Water tanks sit above the electronics in our floor scrubber, so the control board and its two neighbours need a cover. They stand on a steel shelf with four M5 threads, 204 mm apart crosswise and 185 mm fore and aft. From the middle of those threads: the board is 160 × 100 mm, centred 50 mm behind. A safety relay, 96 × 90 mm, is centred 39 mm left and 60 mm ahead, and a converter, 60 × 90 mm, 43 mm right and 60 mm ahead.

Their leads run out at the front and rear, up to 55 mm above the shelf. Over the units, three water hoses and a data lead run fore and aft, none lower than 62 mm above the shelf. To the sides the shelf is free for 117 mm left and 137 mm right. Some heat has to get out. It comes off for service, and nothing loads it but a hand. 300 a year.

Drips come from above and the leads leave at the front and rear, so the cover is a hat: a roof and two sides, with open ends. The ends pass the leads without grommets and let warm air through.

Inside it is 180 mm wide and 60 mm high. That leaves 3 mm beside the relay, which reaches 87 mm to the left, and 5 mm above the highest leads. It is 215 mm long and covers all three units. Flanges of 20 mm on each side bring it to 220 mm overall, inside the free width, and carry four 5.5 mm holes over the shelf's threads.

It is cut and bent from 2 mm aluminium 5052 with four parallel bends, so it needs no welding. The alloy bends without cracking and doesn't rust, so it stays uncoated. Its top is 62 mm above the shelf, just under the hoses and the data lead that cross it. For service these are unclipped and moved aside first; then, with four screws out, it lifts straight off over the units' own leads.

The part in build123d (millimetres):

```python
"""Electronics cover."""

import math
from build123d import *

BOARD_AT = (-155, 565)
BOX_W, BOX_H, BOX_L, BOX_Y = 180, 60, 215, 615
CLEAR = {3: 3.4, 4: 4.5, 5: 5.5, 6: 6.6, 8: 9, 10: 11, 12: 13.5}
DOWN = (Align.CENTER, Align.CENTER, Align.MAX)
CUT = Mode.SUBTRACT


def sin(degrees):
    return math.sin(math.radians(degrees))


def tan(degrees):
    return math.tan(math.radians(degrees))


def profile(points):
    """The face inside a polygon; a third number rounds that corner."""
    corners = []
    for before, here, after in zip([points[-1], *points], points, [*points[1:], points[0]]):
        p = Vector(*here[:2])
        a, b = (Vector(*before[:2]) - p).normalized(), (Vector(*after[:2]) - p).normalized()
        if len(here) > 2 and here[2]:
            half = a.get_angle(b) / 2
            corners.append([p + a * (here[2] / tan(half)), p + (a + b).normalized() * (here[2] / sin(half) - here[2]), p + b * (here[2] / tan(half))])
        else:
            corners.append([p])
    edges = []
    for here, after in zip(corners, [*corners[1:], corners[0]]):
        edges += [Edge.make_three_point_arc(*here)] if len(here) > 1 else []
        edges += [Edge.make_line(here[-1], after[0])] if (here[-1] - after[0]).length > 1e-6 else []
    face = Face(Wire(edges))
    return face if face.normal_at().Z > 0 else -face


def outline(points, mode=Mode.ADD):
    add(profile(points), mode=mode)


def corners_of(w, h, centre=(0, 0)):
    return [(centre[0] + i * w / 2, centre[1] + j * h / 2) for i in (-1, 1) for j in (-1, 1)]


def beside(line, gap):
    """The line moved gap to its left, with its radii."""
    moved = []
    for k, here in enumerate(line):
        ways = [(Vector(*b[:2]) - Vector(*a[:2])).normalized() for a, b in zip(line[max(k - 1, 0):k + 1], line[max(k - 1, 0) + 1:k + 2])]
        left = Vector(0, 0, 1).cross(ways[0] + ways[-1]).normalized()
        p = Vector(*here[:2]) + left * (gap / Vector(0, 0, 1).cross(ways[0]).dot(left))
        moved.append((p.X, p.Y, here[2] - math.copysign(1, ways[0].cross(ways[-1]).Z) * gap if len(here) > 2 else 0))
    return moved


def band(line, thickness):
    """The section of a bent sheet, which lies to the left of the line."""
    return [*line, *reversed(beside(line, thickness))]


def drill(d, places, depth, above=0):
    """Flat-ended holes down the z axis of each place."""
    with Locations(*(place * Pos(0, 0, above) * Rot(0, 0, 90) for place in places)):
        Cylinder(d / 2, depth + above, align=DOWN, mode=CUT)


BOX_FIXINGS = corners_of(BOX_W + 24, BOX_L - 30, (BOARD_AT[0], BOX_Y))

half = BOX_W / 2
with BuildPart() as cover:
    with BuildSketch(Plane.XZ):
        outline(band([(-half - 20, 0), (-half, 0, 5), (-half, BOX_H, 3), (half, BOX_H, 3), (half, 0, 5), (half + 20, 0)], 2))
    extrude(amount=BOX_L / 2, both=True)
    drill(CLEAR[5], [Pos(x - BOARD_AT[0], y - BOX_Y, 2) for x, y in BOX_FIXINGS], 2)

result = cover.part
```
